A hub is wanted that closes the rear of a rotating drum and carries its worm wheel. z runs rearward from the drum's end face; diameters are about its axis.

- **Drum:** end face from 668 to 750 mm, which may be tapped; inside it a bore of 668 mm, 12 mm deep.
- **Bearing spacer ring:** 750.5 to 816 mm, ends at z = 0. The hub must press it forward.
- **Worm wheel:** bore 580 mm, z = 130 to 190. You may drill it.
- **Two bearings 6208** (outside 80, width 18 mm), front faces at z = 0: one on the axis, one 120 mm off it. Each needs 0.5 mm of end float. A 50 mm sleeve runs rearward from the central one.
- **Surrounding case:** 1010 mm inside to z = 40, then 760 mm to z = 200.

The wheel passes 2016 N m to the drum; the offset bearing takes 6.6 kN. Oil sprayed inside the drum must escape rearward. We make 30 a year.

Two jobs lie far apart along the axis: closing the drum at z = 0 and holding the wheel at z = 130. A plate does the first, 840 mm across and 30 mm thick, wide enough to back the whole spacer ring. A neck with a 30 mm wall leads back to a 680 mm flange and a spigot for the wheel.

Twelve M16 screws on 712 mm clamp the plate to the drum. The torque asks only 2016 / 0.356 / 12 = 472 N of each, which friction carries. Two dowels, reamed through both pieces together, keep the offset bearing on its axis. Twelve M12 threads in the flange take the wheel.

The bearing seats are 18.5 mm deep, which gives the float, with 70 mm holes behind. Six 20 mm holes let the oil out.

GJL-300 cast from a foam pattern gives this stepped shape without cores. It is then turned, and the seats are bored. The plate alone weighs π/4 x 0.84² x 0.03 x 7200 = 120 kg, so its rim has a thread for a lifting eye.

CAD program (build123d, mm):

```python
"""Wheel hub. Closes the drum, clamps the preload ring against the rear bearing and carries the worm wheel.

Here z runs forward, and the drum's end face lies at z = -730.
"""

import math
from collections import namedtuple
from build123d import *

CUT = Mode.SUBTRACT
LOW = (Align.CENTER, Align.CENTER, Align.MIN)
FLIP = Rot(180, 0, 0)
RIGHT = (1, 0, 0)
Screws = namedtuple("Screws", "d length grip places")  # a place is the seat of a head, its z toward the head; the thread begins grip below it
Bearing = namedtuple("Bearing", "bore outside width")
Holes = namedtuple("Holes", "d depth places mouth", defaults=[None])  # a place is a hole's mouth, its z looking out; mouth is the thread there


def facing(at, way, across=None):
    """A frame whose z looks along way; on an upright face its y points up."""
    across = across or (RIGHT if abs(way[2]) > 0.9 else (-way[1], way[0], 0))
    return Plane(at, across, way).location


def circle_of(diameter, count, z, start=0, turn=Rot(), about=(0, 0)):
    return [Pos(*about, z) * Rot(0, 0, start + 360 * k / count) * Pos(diameter / 2, 0) * turn for k in range(count)]


PLAY = 0.05  # running and sliding fits
SPIGOT_PLAY = 0.2  # large caps, covers and rims, which are clocked true before their screws are tightened
PITCH = {4: 0.7, 5: 0.8, 6: 1, 8: 1.25, 10: 1.5, 12: 1.75, 16: 2, 20: 2.5, 24: 3}
CLEAR = {4: 4.5, 5: 5.5, 6: 6.6, 8: 9, 10: 11, 12: 13.5, 16: 17.5, 20: 22, 24: 26}
CAP_HEAD = {4: (7, 3), 5: (8.5, 4), 6: (10, 5), 8: (13, 6), 10: (16, 8), 12: (18, 10), 16: (24, 14), 20: (30, 17), 24: (36, 19)}  # ISO 4762: head, key
THROW = 120  # the hub's axis to the offset bearing's
B760208 = B6208 = NU208 = Bearing(40, 80, 18)  # three bearings of one size; the hub holds the 6208
ON_THROW = Pos(THROW, 0)
DRUM_END = -730
RING_DOWEL = (12, 50)
DRUM_REGISTER = (668, 12)  # turned, for the wheel hub's pilot
GEAR_SEAT = B6208.outside
GEAR_SHOULDER = B6208.outside - 10
GEAR_SEAT_DEPTH = B6208.width + 0.5  # leaves each shaft its end float
HUB_D, HUB_PLATE, HUB_NECK, HUB_SPIGOT, HUB_ROOM, HUB_PILOT = 840, (-760, DRUM_END), 680, 580, 530, 8
HUB_EYE = Screws(12, 21, 0, [facing((HUB_D / 2, 0, sum(HUB_PLATE) / 2), RIGHT)])
HUB_BOLTS = 712
HUB_SCREWS = Screws(16, 60, 30, circle_of(HUB_BOLTS, 12, HUB_PLATE[0], 15, FLIP))
HUB_DOWEL_HOLES = Holes(RING_DOWEL[0], HUB_PLATE[1] - HUB_PLATE[0], circle_of(HUB_BOLTS, 2, DRUM_END, 90))
CRADLE_WHEEL_FACE = 60
CRADLE_WHEEL_AT = -890
CRADLE_WHEEL_SCREWS = Screws(12, 65, 46, circle_of(635, 12, CRADLE_WHEEL_AT + CRADLE_WHEEL_FACE / 2 - 46, 0, FLIP))
HUB_OVERFLOW = Holes(20, HUB_PLATE[1] - HUB_PLATE[0], circle_of(480, 6, HUB_PLATE[1], 30))


def rod(d, z, mode=Mode.ADD, at=(Pos(),)):
    """A cylinder between two heights, at each of the places."""
    with Locations(*[place * Pos(0, 0, min(z)) for place in at]):
        Cylinder(d / 2, abs(z[1] - z[0]), align=LOW, mode=mode)


def outline(points, radii=()):
    """A face from its corners; radii are (corner, radius)."""
    area = sum(a[0] * b[1] - a[1] * b[0] for a, b in zip(points, [*points[1:], points[0]]))
    face = Face(Wire.make_polygon([Vector(*p) for p in (points if area > 0 else points[::-1])]))
    for corner, radius in radii:
        face = face.fillet_2d(radius, [face.vertices().sort_by_distance((*corner, 0))[0]])
    return face


def revolved(points):
    return Solid.revolve(Plane.XZ * outline([(d / 2, z) for d, z in points]), 360, Axis.Z)


def spun(points, mode=Mode.ADD, at=(Pos(),)):
    """Revolves a section of (diameter, z) about z."""
    solid = revolved(points)
    add([place * solid for place in at], mode=mode)


def turned(start, *steps, mode=Mode.ADD, at=(Pos(),), lead=0):
    """A stepped shaft or bore from z = start; each step is (diameter, z at which it ends); lead chamfers both ends."""
    points, z = [], start
    for d, end in steps:
        points, z = points + [(d, z), (d, end)], end
    if lead:
        inset, run = 2 * lead * (1 if mode == Mode.ADD else -1), math.copysign(lead, z - start)
        points = [(steps[0][0] - inset, start), (steps[0][0], start + run), *points[1:-1], (steps[-1][0], z - run), (steps[-1][0] - inset, z)]
    spun([(0, start), *points, (0, z)], mode, at)


def core_of(d, pitch):
    """The stock drill for a thread's core hole."""
    return round(d - pitch, 1) if d - pitch <= 13 else round(2 * (d - pitch)) / 2


def drill(screws, sunk=0):
    """Clearance holes, with counterbores that reach sunk above the heads' seats."""
    steps = [(CLEAR[screws.d], 0)] + [(CAP_HEAD[screws.d][0] + 2, sunk)] * bool(sunk)
    turned(-screws.grip, *steps, mode=CUT, at=screws.places)


def tap(*sets):
    """Tapped holes two pitches past the tips, their core holes three pitches further."""
    holes = []
    for d, length, grip, places in sets:
        core, deep, deeper = core_of(d, PITCH[d]), -length - 2 * PITCH[d], -length - 5 * PITCH[d]
        hole = revolved([(0, deeper), (core, deeper), (core, deep), (d, deep), (d, -grip), (0, -grip)])
        holes += [place * hole for place in places]
    add(holes, mode=CUT)


def drilled(*sets):
    """Plain holes and ports; a port's core hole goes three pitches past its thread."""
    holes = []
    for d, depth, places, mouth in sets:
        steps = [(mouth.d, mouth.depth), (core_of(mouth.d, mouth.pitch), mouth.depth + 3 * mouth.pitch)] if mouth else []
        with BuildPart(mode=Mode.PRIVATE) as hole:
            for size, deep in [*steps, (d, depth)]:
                rod(size, (-min(deep, depth), 0))
        holes += [place * hole.part for place in places]
    add(holes, mode=CUT)


def hub_casting():
    seat = CRADLE_WHEEL_AT + CRADLE_WHEEL_FACE / 2
    with BuildPart() as hub:
        turned(seat - 40, (HUB_SPIGOT - SPIGOT_PLAY, seat), (HUB_NECK, seat + 36), (HUB_SPIGOT + 10, HUB_PLATE[0]), (HUB_D, DRUM_END), (DRUM_REGISTER[0] - PLAY, DRUM_END + HUB_PILOT), lead=2)
        rod(HUB_ROOM, (seat - 40, HUB_PLATE[0]), CUT)
        rod(DRUM_REGISTER[0] - 48, (DRUM_END, DRUM_END + HUB_PILOT), CUT)
    return hub.part


with BuildPart() as hub:
    add(hub_casting())
    turned(HUB_PLATE[0], (GEAR_SHOULDER, DRUM_END - GEAR_SEAT_DEPTH), (GEAR_SEAT, DRUM_END), mode=CUT, at=[Pos(), ON_THROW])
    drill(HUB_SCREWS)
    drilled(HUB_OVERFLOW, HUB_DOWEL_HOLES)
    tap(CRADLE_WHEEL_SCREWS, HUB_EYE)

result = hub.part
```
